The diaphragm of an air pressure regulator needs a layer that carries the pressure where nothing else supports it. Rubber will be moulded onto its lower side, which faces the air; the upper side is dry.

The middle is clamped round a 9 mm shoulder, under a plate 30 mm across. The rim is clamped under a ring of 40 mm bore. At rest the undersides of plate and ring are level. In use the plate moves 3 mm down and 1.5 mm up, many times a day, and must not be held back. Plate and ring have rounded edges of 0.8 and 1 mm.

Up to 12 bar acts from below. Layer and rubber together are 1.2 mm thick in the flat. The rubber ends at 48 mm diameter and must close over this layer's outer edge. Temperature is 0 to 50 °C, and we need 20,000 a year.

The layer must be strong in tension yet free to move, so I use woven polyester cloth, 0.3 mm thick. It lies on the dry side, where the air presses the rubber against it.

Flat cloth would hold the plate back: at 3 mm of travel the 5 mm gap between plate and ring becomes √(5² + 3²) = 5.8 mm. I therefore set a fold into it, hot over a form: nearly a half circle of 2.4 mm outside radius on a 35 mm diameter, 2.2 mm high. Its length is about π × 2.25 = 7 mm, so the cloth never pulls taut.

At 12 bar the fold at rest carries 1.2 × 2.4 = 2.9 N per millimetre of width, or about 10 MPa in the cloth. With the plate 3 mm down it is drawn flatter, to a radius of about 3.6 mm, and carries 1.2 × 3.6 = 4.3 N per millimetre, or about 14 MPa. Its roots follow the rounded edges of plate and ring.

The 9 mm hole fits the shoulder. Trimmed to 46.4 mm, the edge leaves 0.8 mm for the rubber that covers it.

CAD program (build123d, mm):

```python
"""Diaphragm ply. The fabric back, which carries the pressure across the fold."""

from build123d import *

DIAPHRAGM_T = 1.2
FOLD_D = 35
FOLD_R = 2.4
PLY_D = 46.4
PLY_T = 0.3
RELIEF_SHOULDER = 9
CUT = Mode.SUBTRACT


def diaphragm_form(depth, d):
    """A disc with the rolling fold, that far under the diaphragm's top face."""
    top = DIAPHRAGM_T - depth
    with BuildPart() as form:
        with BuildSketch(Plane.XZ) as section:
            Polygon((0, -FOLD_R), (d / 2, -FOLD_R), (d / 2, top), (0, top), align=None)
            with Locations((FOLD_D / 2, DIAPHRAGM_T - 0.2)):
                Circle(FOLD_R - depth)
            fillet([v for v in section.vertices() if abs(v.Y - top) < 0.01 and 1 < v.X < d / 2 - 1], 0.8 + depth)
        revolve(axis=Axis.Z)
    return form.part


with BuildPart() as ply:
    add(diaphragm_form(0, PLY_D))
    add(diaphragm_form(PLY_T, PLY_D), mode=CUT)
    Hole(RELIEF_SHOULDER / 2)

result = ply.part
```
